On a weaving welding carriage, a flat arm joins the swinging clamp to the torch holder. The datum is the clamp's screw nearer the nozzle; x runs toward the nozzle, y sideways to the torch.
- Clamp: two M5 screws, at x 0 and x -30.5, both at y 0. The arm must slide along x by at least 20 mm under them.
- Holder: it pivots on a 7 mm sleeve at x 17.5, y 43.25. A second 7 mm sleeve, 16 mm nearer to the clamp's line, locks it. It turns 10 degrees each way.
- The holder's foot is 26 mm wide along x, and reaches from y 17.25 to y 61.25.
- Nozzle: at y 43.25, x 150, or 161 with the arm slid right out.
- A 150 N knock at the nozzle, from any side, must leave the arm straight.
- Spatter and heat.
- Build rate: 400 a year.

All the interfaces lie in one plane, so the arm is a flat L, laser-cut from plate with nothing to bend. It is tumbled and plated.

The knock sets the thickness. With the arm slid out, 150 N at 161 mm bends it by 24 N m at the first clamp screw. The strip is 22 mm wide there, less a 5.5 mm slot. At 6 mm thick that gives 16.5 x 6² / 6 = 99 mm³ and 244 MPa, or about 260 MPa with the twist from the holder's offset. S355 stays below its yield. At 5 mm it would be about 350 MPa in bending alone.

The slot is 55 mm long between its end centres, which gives 25 mm of slide. The foot is 28 mm wide, 1 mm more than the holder on each side. It has a round hole for the pivot sleeve and a curved slot for the locking one, whose ends stop the turn at 10 degrees.

The model, in CadQuery:

```python
"""Torch arm. The brief's datum lies at x -11.5, y 39.25 here, and x and y both run the opposite way to the brief's."""

from math import cos, radians, sin
import cadquery as cq

CLEAR = {3: 3.4, 4: 4.5, 5: 5.5, 6: 6.6, 8: 9}
LEAD_RANGE = 10
CLAMP_Y = (29, 49.5)
ARM_T = 6
ARM_W = 22
ARM_X = (-43, 30)
ARM_SLOT = (-25, 30)
TORCH_Y = -4
JAW_X = -29
JAW_W = 26
JAW_Y = (-27, 22)
LOCK_OFF = 16
JAW_SLEEVE_D = 7


def polar(r, angle):
    return r * cos(radians(angle)), r * sin(radians(angle))


def torch_arm():
    mid, w, h = sum(CLAMP_Y) / 2, ARM_W / 2, JAW_W / 2 + 1
    body = (
        cq.Workplane("XY")
        .moveTo(ARM_X[0], mid + w)
        .lineTo(ARM_X[1], mid + w)
        .threePointArc((ARM_X[1] + w, mid), (ARM_X[1], mid - w))
        .lineTo(JAW_X + h, mid - w)
        .lineTo(JAW_X + h, JAW_Y[0] + 5)
        .lineTo(JAW_X - h, JAW_Y[0] + 5)
        .lineTo(ARM_X[0], mid - w)
        .threePointArc((ARM_X[0] - w, mid), (ARM_X[0], mid + w))
        .close()
        .extrude(ARM_T)
    )
    body = body.edges("|Z and <Y").fillet(4)
    body = body.edges(cq.selectors.NearestToPointSelector((JAW_X + h, mid - w, ARM_T / 2))).fillet(5)

    clamp_slot = (
        cq.Workplane("XY")
        .center(sum(ARM_SLOT) / 2, mid)
        .slot2D(ARM_SLOT[1] - ARM_SLOT[0] + CLEAR[5], CLEAR[5])
        .extrude(ARM_T)
    )

    torch = cq.Workplane("XY", origin=(JAW_X, TORCH_Y, 0))
    pivot = torch.circle(JAW_SLEEVE_D / 2 + 0.1).extrude(ARM_T)

    swing = LEAD_RANGE - 0.5
    r = (JAW_SLEEVE_D + 0.3) / 2
    inner, outer = LOCK_OFF - r, LOCK_OFF + r
    lock_slot = (
        cq.Workplane("XY", origin=(JAW_X, TORCH_Y, 0))
        .moveTo(*polar(outer, 90 - swing))
        .threePointArc(polar(outer, 90), polar(outer, 90 + swing))
        .tangentArcPoint(polar(inner, 90 + swing), relative=False)
        .threePointArc(polar(inner, 90), polar(inner, 90 - swing))
        .tangentArcPoint(polar(outer, 90 - swing), relative=False)
        .close()
        .extrude(ARM_T)
    )
    return body.cut(clamp_slot).cut(pivot).cut(lock_slot)


result = torch_arm()
```
